When the bottle's neck releases the lower half of a corkscrew's strut, a spring must swing it back in line from up to 45°. That half weighs about 7 g, with its centre 15 mm from the Ø2.8 hinge pin, and its neck is a channel 4.4 mm wide inside whose back lies 2.3 mm from the pin's axis, with inside corners rounded to 0.8 mm behind the pin and with a 4.6 x 2.2 mm window over the pin. The spring may push on the inside of that back and, through the window, on the edge of the upper half's bridge, 1.5 mm behind the axis and 3.5 to 4.7 mm above it. It gets wet, and 300,000 are needed a year.

Gravity asks for only 0.07 N × 15 mm, about 1 N mm, but in very little room. A double torsion spring round the pin fits and pushes evenly on both sides. I wind it from 0.4 mm stainless 301 wire, which needs no plating, and relieve it of stress.

Each coil has 2.8 turns on a mean radius of 1.85 mm. That leaves 0.25 mm round the pin for when it winds up, and the pair is 4.1 mm wide in the 4.4 mm neck. The loop between the coils is 1.8 mm wide, passes through the window and leans on the bridge's edge. The two legs press on the neck's back, in its rounded corners.

The coils sit wound up by 20°, which gives about 5 N mm in line. At 45° of swing they are wound by 65°: 190,000 × 0.4 × 1.13 / (2 × 35) = about 1,230 MPa, high but usable for hard-drawn 301 wire.

The part in CadQuery (millimetres):

```python
"""Hinge spring, drawn as it sits in line, wound up by 20°.

Z is the pin's axis, and the upper half's bridge is at -Y.
Free, each coil turns through 976° on a mean radius of 1.89 mm.
"""

import cadquery as cq

SPRING_D, SPRING_R, SPRING_PITCH = 0.4, 1.85, 0.42
LOOP_R = 0.7
LOOP_L = 3.8
SPRING_LEG, SPRING_WRAP = 4, 996  # the legs press the lower half's neck up to the upper half's bridge
SPRING_TIP = cq.Vector(
    (
        cq.Location((0, 0, 0), (0, 0, 1), SPRING_WRAP)
        * cq.Location((SPRING_R, SPRING_LEG, LOOP_R + SPRING_PITCH * SPRING_WRAP / 360))
    ).toTuple()[0]
)

loop = cq.Edge.makeTangentArc(
    cq.Vector(SPRING_R, -LOOP_L - LOOP_R, 0),
    cq.Vector(0, 0, 1),
    cq.Vector(SPRING_R, -LOOP_L, LOOP_R),
)
coil = cq.Wire.makeHelix(
    SPRING_PITCH, SPRING_PITCH * SPRING_WRAP / 360, SPRING_R, center=cq.Vector(0, 0, LOOP_R)
).Edges()[0]
path = cq.Wire.assembleEdges(
    [
        loop,
        cq.Edge.makeLine(loop.endPoint(), coil.startPoint()),
        coil,
        cq.Edge.makeLine(coil.endPoint(), SPRING_TIP),
    ]
)

spring = (
    cq.Workplane("XY", origin=(SPRING_R, -LOOP_L - LOOP_R, 0))
    .circle(SPRING_D / 2)
    .sweep(path, transition="transformed")
    .mirror("XY", union=True)
)

result = spring
```
